In a toy's walking leg, this arm is driven by a crank at one end, steadied by a rocker on the way, and moves the knee at the other.

Distances are from the crank pin's axis; heights from the crank gear's boss, outward; all in mm.
- Crank pin: 4.4 round, 3.2 long between the boss and a collar. It turns full circle.
- Rocker at 18.5 and leg at 41, in a straight line with the crank pin. Both run between heights 3.4 and 6.4 and have 3.6 eyes with two notches, 5.4 over all and 1.8 wide. In walking the notches never come within 30° of the arm's line.
- Load with the foot held by hand: 8 N across the arm at the knee, 20 N at the rocker.
- Joined by a child without tools; dry; usable on either side of the toy.
- 800,000 a year.

The crank end turns through every angle, so it gets a plain 4.6 mm eye on the pin. The other two joints only rock. There the arm carries 3.4 mm pegs with two lugs along its own line, which the notches never reach in walking.

The arm works as a beam over the rocker's peg: 8 x 22.5 = 180 N·mm. The blade is 2 mm thick and about 7 mm wide there, and the stress is near 11 N/mm², well within ABS. It narrows to about 6 mm toward the ends and widens again round the eye and the knee.

A 1 mm hub makes the crank eye 3 mm long, with 0.2 mm of end play. Low collars round the pegs keep the rocker and the leg clear of the blade.

Four small windows beside the pegs let core pins form the lugs' undersides, so an ordinary two-plate mould is enough for 800,000 a year.

CAD program (CadQuery, mm):

```python
"""Connecting arm. x runs from the crank pin's axis to the knee, z outward; z = 0 is the blade's underside, 1.1 above the crank gear's boss."""

from math import radians, sqrt, tan
import cadquery as cq

PLAY = 0.2
END_PLAY = 0.1
LAYER_GAP = 0.3
LEAD, FINE_LEAD = 0.3, 0.15  # lead-in chamfers
EDGE_R = 0.4  # on edges that a hand meets
DRAFT, FINE_DRAFT, SHUT_OFF = 1, 0.6, 3  # the last where the mould's halves shut on each other
CRANK_TO_ELBOW, ELBOW_TO_KNEE = 18.5, 22.5
ARM_LENGTH = CRANK_TO_ELBOW + ELBOW_TO_KNEE
LAYER_1, BLADE_T, EYE_HUB = 7, 2, 1  # the blade's underside, from the crank gear's middle; its thickness; the crank eye's hub, toward the gear
EYE_T = 3
PAD_TOP = LAYER_1 - EYE_HUB - END_PLAY
PEG_D, LUG_SPAN, LUG_W, LUG_T = 3.4, 5, 1.4, 1.5
WINDOW_X, WINDOW_L, WINDOW_W = 1.45, 1.1, 1.5  # the mould forms the lugs' undersides through these
LINK_NECK = BLADE_T + LAYER_GAP + EYE_T + END_PLAY
PLATE_NECK = LAYER_1 + BLADE_T + END_PLAY
PEG_L = PLATE_NECK - PAD_TOP  # from the collar's thrust face to the lugs
EYE_D, BIG_EYE_D = 7.4, 8.4
ARM_END_R, ARM_SIDE_R, ARM_NECK, ARM_BLEND = 3.8, 280, 5.6, 2
JOURNAL_D = 4.4


def turned(*profile):
    """A round body from its (radius, z) outline."""
    return cq.Workplane("XZ").polyline(profile).close().revolve(360, (0, 0, 0), (0, 1, 0))


def slope(depth, draft=FINE_DRAFT):
    return abs(depth) * tan(radians(draft))


def bore(d, z0, z1, lead=LEAD):
    """The room of a short hole with a lead-in at both mouths."""
    return turned((0, z0), (d / 2 + lead, z0), (d / 2, z0 + lead), (d / 2, z1 - lead), (d / 2 + lead, z1), (0, z1))


def stud(d, root, tip):
    """A peg, d across, with a lead-in at its tip."""
    return turned((0, root), (d / 2, root), (d / 2, tip - LEAD), (d / 2 - LEAD, tip), (0, tip))


def boss(d, root, tip, draft=DRAFT):
    """A drafted boss, d across at its root."""
    return turned((0, root), (d / 2, root), (d / 2 - slope(tip - root, draft), tip), (0, tip))


def key_windows(underside, neck):
    """The two drafted windows beside a key peg, from the piece's underside up to the lugs. Above the thrust face, the three sides that shut on steel lean more."""
    face, lean = neck - PEG_L, slope(PEG_L, SHUT_OFF)
    sections = []
    for z, wider in ((underside, lean + slope(face - underside)), (face, lean), (neck, 0)):
        inner = WINDOW_X - slope(neck - z)
        length = WINDOW_L + slope(neck - z) + wider
        section = cq.Workplane("XY", origin=(inner + length / 2, 0, z)).rect(length, WINDOW_W + 2 * wider)
        sections.append(section.val())
    window = cq.Workplane(obj=cq.Solid.makeLoft(sections, True))
    return window.mirror("YZ", union=True)


def key_peg(root, neck):
    """A peg that carries two lugs along x above its neck."""
    top = neck + LUG_T
    return (
        stud(LUG_SPAN, neck, top)
        .intersect(cq.Workplane("XY").box(2 * LUG_SPAN, LUG_W, 4 * top))
        .union(boss(PEG_D + 0.03, root, top, FINE_DRAFT))
    )


def link_peg():
    """A key peg on a blade, with a thrust collar that keeps the link on it square."""
    collar = boss(EYE_D - 2 * EDGE_R, BLADE_T, BLADE_T + LAYER_GAP - END_PLAY)
    return collar.union(key_peg(BLADE_T, LINK_NECK))


# the blade's sides are shallow arcs, tangent to a circle ARM_NECK across at either end
side_centre = sqrt((ARM_SIDE_R - ARM_NECK / 2) ** 2 - (ARM_LENGTH / 2) ** 2)
end_y = sqrt(ARM_SIDE_R**2 - (ARM_LENGTH / 2) ** 2) - side_centre
middle_y = ARM_SIDE_R - side_centre

plan = (
    cq.Sketch()
    .arc((0, -end_y), (ARM_LENGTH / 2, -middle_y), (ARM_LENGTH, -end_y))
    .segment((ARM_LENGTH, end_y))
    .arc((ARM_LENGTH, end_y), (ARM_LENGTH / 2, middle_y), (0, end_y))
    .close()
    .assemble()
    .reset()
    .circle(BIG_EYE_D / 2)
    .push([(ARM_LENGTH, 0)])
    .circle(ARM_END_R)
    .reset()
    .clean()
    .vertices()
    .filter(lambda corner: abs(corner.Center().y) > 1)
    .fillet(ARM_BLEND)
    .reset()
)

arm = (
    cq.Workplane("XY")
    .placeSketch(plan)
    .extrude(BLADE_T)
    .faces("|Z")
    .edges()
    .fillet(EDGE_R)
    .union(boss(EYE_D, 0, -EYE_HUB))
    .cut(bore(JOURNAL_D + PLAY, -EYE_HUB, BLADE_T, FINE_LEAD))
)
for x in (CRANK_TO_ELBOW, ARM_LENGTH):
    arm = arm.union(link_peg().translate((x, 0, 0)))
    arm = arm.cut(key_windows(0, LINK_NECK).translate((x, 0, 0)))

result = arm
```
